We need a threaded seat for the levelling screws of a durometer test stand. Two screws tilt the test table, and each turns in its own seat in the cast iron base.

Heights are from the top of the base's deck:
- The deck is 12 mm thick and open below, with a plain Ø10 mm hole right through for each seat.
- The screw is chromed steel, M6 × 1. With the table level, its end is 10 mm below the deck's top. It travels 1.5 mm down and 3.5 mm up, or 6 mm up if raised alone.
- The screw has a Ø11 mm hub. The seat must stop that hub 1.5 mm above the deck, and users will wind it down hard by finger.

Each screw carries up to 25 N downwards: (45 N hold-down spring + 5 N table + 20 N test load) × 0.35. The seat must not turn or sink. Expect talc and damp hands indoors. We build 1,000 stands a year, so 2,000 seats, fitted with hand tools.

The seat has to give a steel screw a smooth thread and end its travel at a fixed height. I turn it from C360 brass, which cuts cleanly, doesn't rust under damp hands and runs well against chromed steel.

A flange 1.5 mm thick lies on the deck, so its top is the stop the hub needs. At Ø18 mm it is wider than the Ø11 mm hub and bears on a ring of deck 4 mm wide, so the screw's load can't push the seat through.

The body is Ø10.02 mm for the Ø10 mm hole. That 0.02 mm press and a band of fine knurl hold it against turning, and a 0.5 mm chamfer at the lower end leads it in. It is 10 mm long, so it ends 2 mm inside the deck.

The M6 thread runs right through, 11.5 mm in all. With the table level the screw fills it, which limits how far the thread's slack lets the screw lean. Raised 6 mm, the screw still has 5.5 mm of its length in the seat.

The model, in build123d:

```python
"""Levelling seat."""

from build123d import *

LOW = Align.CENTER, Align.CENTER, Align.MIN
HIGH = Align.CENTER, Align.CENTER, Align.MAX
EDGE = 0.5  # usual chamfer
PRESS = 0.02  # the body is this much over its hole; its band of fine knurl is drawn plain, but must be made
FLANGE_D = 18
FLANGE_H = 1.5
LEVEL_M = 6
SEAT_D = 10
SEAT_L = 10

with BuildPart() as seat:
    Cylinder(FLANGE_D / 2, FLANGE_H, align=LOW)
    Cylinder((SEAT_D + PRESS) / 2, SEAT_L, align=HIGH)
    chamfer(seat.edges().group_by(Axis.Z)[0] + seat.edges().group_by(Axis.Z)[-1], EDGE)
    Hole(LEVEL_M / 2)

result = seat.part
```
